Discs of 15 kg, 250 mm across with a 50 mm bore, are seated and clamped on this part while a balancing spindle turns them. z is from the spindle's face, in mm.

- Spindle: 90 bore, face 136 across, four M8 on a 118 circle.
- Disc springs, 40 outside, press up at z = 0 with 1,600 N. Their room must breathe.
- A 20 stem ends at z = 20, and must stop after rising 4. A 16 pin runs on from it to the collet.
- Collet: opened by a 15° cone, 42 across at z = 44 and 12 high. Its wave spring, 44 × 49, stands from 37 to 44.
- Disc: rests at z = 40, centred within 0.005. A drill presses on it with 2,000 N at radius 105.
- Transfer beams pass 85 from the axis on both sides. A chip shroud, 148 outside, ends at −3.
- 12 a year.

Centring comes first: 15,000 g × 0.005 mm is already 75 g·mm of false unbalance. Pilot, bores and cone are therefore on one piece, turned from 42CrMo4, hardened to 50 HRC and ground. The pilot is 89.99 mm in the spindle's 90 mm. That play of 0.01 mm lets the part sit 0.005 mm off centre, which is the whole allowance, so the pilot alone doesn't centre it well enough. It is therefore clocked true as it is fitted: before the collet goes on, and with the screws nipped just enough to hold it down against the disc springs, the part is tapped over until the cone's runout on the turning spindle is 0.004 mm at most, and only then screwed tight. It is then 0.002 mm off centre, which leaves 0.003 mm for collet and disc.

The seat should reach as far toward the drill as it can. At 150 mm it leaves 10 mm to each beam and roofs the shroud's edge. The drill still stands 30 mm outside, so full thrust tips the disc with 60 N·m, while its weight holds 15 × 9.81 × 0.075 = 11 N·m. The collet must hold the rest by friction, which has to be tested.

Inside 136 mm the top is sunk 3 mm. The disc then rests only on the outer rim, and the wave spring has its floor. The screw heads are sunk deeper still.

The bore steps from 20 to 16 mm at z = 24, which stops the stem. Two 5 mm holes vent the spring room; they lie opposite each other for balance.

The part in CadQuery (millimetres):

```python
"""Arbor base. Pilots in the spindle's recess."""

import math
import cadquery as cq

DECK = 820  # top of the deck above the floor
LINE_Z = 1060
CLEAR = {3: 3.4, 4: 4.5, 5: 5.5, 6: 6.6, 8: 9, 10: 11, 12: 13.5, 16: 17.5}

NOSE_Z = 200
RECESS_D = 90
SEAT_Z, SEAT_D, SEAT_BORE, ARBOR_GRIP = LINE_Z - DECK, 150, 136, 20
UNCLAMP = 4
STEM_D = 20
STEM_TOP = NOSE_Z + 20
COLLET_Z = SEAT_Z + 4
CONE_D, CONE_L = 42, 12  # a cone of 15 degrees, which spreads the collet from below
CONE_TIP = CONE_D - 2 * CONE_L * math.tan(math.radians(15))
PIN_D = 16

seat, cone, stop = SEAT_Z - NOSE_Z, COLLET_Z - NOSE_Z, STEM_TOP - NOSE_Z + UNCLAMP
pilot_r = (RECESS_D - 0.01) / 2  # within this play the cone is clocked true, before the screws are tightened

base = (
    cq.Workplane("XZ")
    .moveTo(STEM_D / 2, 0)
    .lineTo(29, 0)
    .tangentArcPoint((1, -1))
    .lineTo(30, -5)
    .lineTo(pilot_r - 0.5, -5)
    .lineTo(pilot_r, -4.5)
    .lineTo(pilot_r, -1)
    .tangentArcPoint((1, 1))
    .lineTo(SEAT_D / 2 - 1.5, 0)
    .lineTo(SEAT_D / 2, 1.5)
    .lineTo(SEAT_D / 2, seat - 0.5)
    .lineTo(SEAT_D / 2 - 0.5, seat)
    .lineTo(CONE_D / 2, seat)
    .lineTo(CONE_D / 2, cone)
    .lineTo(CONE_TIP / 2, cone + CONE_L)
    .lineTo(PIN_D / 2 + 0.5, cone + CONE_L)
    .lineTo(PIN_D / 2, cone + CONE_L - 0.5)
    .lineTo(PIN_D / 2, stop)
    .lineTo(STEM_D / 2 - 0.6, stop)
    .tangentArcPoint((0.6, -0.6))
    .close()
    .revolve(360, (0, 0), (0, 1))
)

groove = (
    cq.Workplane("XZ")
    .moveTo(CONE_D / 2, seat)
    .lineTo(CONE_D / 2, seat - 2)
    .tangentArcPoint((1, -1))
    .lineTo(SEAT_BORE / 2 - 1, seat - 3)
    .tangentArcPoint((1, 1))
    .lineTo(SEAT_BORE / 2, seat)
    .close()
    .revolve(360, (0, 0), (0, 1))
)

nose_bolts = cq.Workplane("XY").polarArray(118 / 2, 45, 360, 4).circle(CLEAR[8] / 2).extrude(seat)
bolt_heads = (
    cq.Workplane("XY", origin=(0, 0, ARBOR_GRIP))
    .polarArray(118 / 2, 45, 360, 4)
    .circle(14 / 2)
    .extrude(seat)
)
# vent the spring room; two, for balance
vents = cq.Workplane("XY").pushPoints([(-26, 0), (26, 0)]).circle(5 / 2).extrude(seat)

result = base.cut(groove).cut(nose_bolts).cut(bolt_heads).cut(vents)
```
